Some robots carry a 3.7 kg fibre spooler on the deck, and a dealer should be able to lift it off from above without opening the hull. The spooler stands on a hollow pedestal, 85 mm long and 76.2 mm wide. Long M5 screws come up through the pedestal from below, 27.5 mm ahead of and behind its centre and 22 mm to each side. From the same centre, the deck has M5 threads 32.5 mm ahead and 27.5 mm behind, 51 mm to each side. A mast's base begins 66 mm to the left and screw heads 48 mm behind. A handle's saddle begins 59 mm to the left, from 22.5 mm behind the centre rearward. What goes between pedestal and deck? It sees rain, rough ground and a load whose weight lies about 100 mm above the deck. Plan for 300 a year.

The pedestal's screws can only be driven from below, and the deck's only from above. A flat plate between them separates the two: it is first screwed to the pedestal on the bench, and the whole unit is then set down.

The plate is laser-cut from 6061-T6 and is 90 x 114 mm. Across the robot it stands out 19 mm beyond the pedestal on each side. The deck screws lie there, 13 mm from the pedestal's wall, where a key reaches them from above. It stays 9 mm short of the mast, 2 mm short of the handle's saddle and about 6 mm short of the screw heads behind.

The pedestal's screws are countersunk on the underside, so the plate lies flat on the deck. Their M5 heads go 2.9 mm deep, and the plate's 6.35 mm leaves 3.5 mm of metal above them.

The model, in CadQuery:

```python
"""Spooler foot."""

import cadquery as cq

CLEAR = {2: 2.4, 2.5: 2.9, 3: 3.4, 4: 4.5, 5: 5.5, 6: 6.6, 8: 9.0}
SUNK_HEAD = 2.24  # times the thread
SPOOLER_FOOT_T, SPOOLER_FOOT_SCREWS = 6.35, [(x, y) for x in (300, 360) for y in (-101, 1)]
SPOOLER_FEET = [(x, y) for x in (305, 360) for y in (-72, -28)]

PEDESTAL_X, PEDESTAL_Y = (290, 375), -50


def make_spooler_foot():
    """With it the spooler comes off from above. The pedestal's centre is at x = 332.5, y = -50; ahead is -x, left is -y, and the underside is z = 0."""
    x0, x1 = PEDESTAL_X[0] - 5, PEDESTAL_X[1]
    return (
        cq.Workplane("XY")
        .center((x0 + x1) / 2, PEDESTAL_Y)
        .rect(x1 - x0, 2 * 57)
        .extrude(SPOOLER_FOOT_T)
        .edges("|Z")
        .fillet(6)
        # the YX plane looks down, and its local coordinates are (y, x)
        .copyWorkplane(cq.Workplane("YX"))
        .pushPoints([(y, x) for x, y in SPOOLER_FEET])
        .cskHole(CLEAR[5], SUNK_HEAD * 5, 90)
        .copyWorkplane(cq.Workplane("XY", origin=(0, 0, SPOOLER_FOOT_T)))
        .pushPoints(SPOOLER_FOOT_SCREWS)
        .hole(CLEAR[5])
    )


result = make_spooler_foot()
```
